Two of these support the tube in a hand tube cutter while the tool is swung round it, so 100,000 are needed a year. Each turns on a fixed 4 mm hardened dowel between cheeks 13.4 mm apart, centred on the cutting plane; the other roller's axis is 13 mm away, and the cheeks' front edges stand up to 5.5 mm ahead of the axes. Tube is 6 to 35 mm across and loads one roller with up to 1,600 N, in dust and with little oil, and a 1/2 inch SAE flare, about 2 mm proud, must be able to lie between 1.5 and 4.5 mm to one side of the cutting plane without lifting the tube.

The diameter is boxed in. Below 11 mm the roller would sink behind the cheeks, and at 13 mm it would touch its neighbour. I take 12 mm, which stands at least 0.5 mm proud and leaves 1 mm between the two.

The length is 13 mm, with 0.2 mm free at each side, so that the tube is held square over nearly the whole jaw. The bore is 4.05 mm, and 1,600 N on 4 x 13 mm is 31 MPa, fair for a slow, oiled pin.

A groove 3 mm wide, cut down to 8 mm diameter, takes the flare. It leaves almost 2 mm of steel round the bore. It sits on one side only, so the rollers must be fitted with their grooves in line.

Bearing steel 100Cr6 is turned from bar, hardened, and ground on bore and rim. The ends have 0.4 mm chamfers.

The part in FreeCAD (millimetres):

```python
"""Roller."""

import FreeCAD as App
import Part
from FreeCAD import Vector

ROLLER_D, ROLLER_L, ROLLER_CHAMFER = 12, 13, 0.4
FLARE_Z, FLARE_W, FLARE_D, FLARE_R = 1.5, 3, 8, 0.5  # groove for a 1/2 inch flare, SAE J533
PIN_D = 4
ROLLER_BORE = PIN_D + 0.05

groove = Part.makeCylinder(ROLLER_D, FLARE_W, Vector(0, 0, FLARE_Z)).cut(
    Part.makeCylinder(FLARE_D / 2, FLARE_W, Vector(0, 0, FLARE_Z))
)

bottom = Vector(0, 0, -ROLLER_L / 2)
roller = Part.makeCylinder(ROLLER_D / 2, ROLLER_L, bottom)
rims = [e for e in roller.Edges if isinstance(e.Curve, Part.Circle)]
roller = roller.makeChamfer(ROLLER_CHAMFER, rims)
roller = roller.cut(groove)
groove_corners = [
    e
    for e in roller.Edges
    if isinstance(e.Curve, Part.Circle) and abs(e.Curve.Radius - FLARE_D / 2) < 1e-6
]
roller = roller.makeFillet(FLARE_R, groove_corners)
roller = roller.cut(Part.makeCylinder(ROLLER_BORE / 2, ROLLER_L, bottom))

result = roller
Part.show(result)
```
